A home robot carries its load on a tray above a chassis plate. Four identical supports, 400 a year, hold the tray's metal frame up from the plate.

Heights are from the plate's top face:
- The plate is 2.66 mm thick, with a 4.5 mm hole under each support.
- The frame's underside is at 44.68 mm. It is 2.66 mm thick and has a 9 mm hole over each support, which the support must keep in place.
- A removable 3 mm cover lies on the frame, with a 1.9 mm bracket on top. At two of the four places both have a 4.5 mm hole and must be held down there, from above.
- The cover must be clamped against the frame, not against the support.
- Worst load: the whole 223 N payload over one support.
- Dry indoor use; the cover comes off for each battery change.

The support has to set a height, locate the frame and take a screw at each end, so I turn it from 6061-T6 bar. The body is 12 mm across and 44.68 mm long. An 8 mm spigot enters the frame's 9 mm hole, with room for hole positions to differ.

The spigot is 2.4 mm high, 0.26 less than the frame's thickness, so the cover's screw pulls the cover onto the frame. The frame rests on the ring between 9 and 12 mm, about 49 mm². The full 223 N gives 4.5 MPa there.

Both ends are tapped M4, 12 mm deep in 15 mm drillings. An M4 x 12 screw through cover and bracket still has about 7 mm of thread. All four posts get both threads, so one part serves every place. Chamfers of 0.5 mm ease the spigot into the frame and clean the lower edge.

CAD program (build123d, mm):

```python
"""Tray post."""

from build123d import *

TRAY_Z = 143
SHELL_WALL = 3
PLATE_Z, PLATE_T = 90, 2.66
PLATE_TOP, CEILING_Z = PLATE_Z + PLATE_T, TRAY_Z - SHELL_WALL
POST_D = 12
POST_SPIGOT = (8, 2.4)
POST_DRILL = 15
POST_TAP = 12
POST_H = CEILING_Z - PLATE_T - PLATE_TOP
CUT = Mode.SUBTRACT


def rod(d, z0, z1, mode=Mode.ADD):
    """A round boss or hole between two heights, at each current location."""
    with Locations((0, 0, (z0 + z1) / 2)):
        Cylinder(d / 2, abs(z1 - z0), mode=mode)


def rims(part, *circles):
    """The round edges about z with these (diameter, height)."""
    return [e for e in part.edges().filter_by(GeomType.CIRCLE) for d, z in circles
            if abs(2 * e.radius - d) < 0.001 and (e.arc_center - Vector(0, 0, z)).length < 0.001]


d, top = POST_SPIGOT[0], POST_H + POST_SPIGOT[1]
with BuildPart() as post:
    rod(POST_D, 0, POST_H)
    rod(d, POST_H, top)
    chamfer(rims(post, (POST_D, 0), (d, top)), 0.5)
    for end, way in ((0, 1), (top, -1)):
        rod(3.3, end, end + way * POST_DRILL, CUT)
        rod(4, end, end + way * POST_TAP, CUT)

result = post.part
```
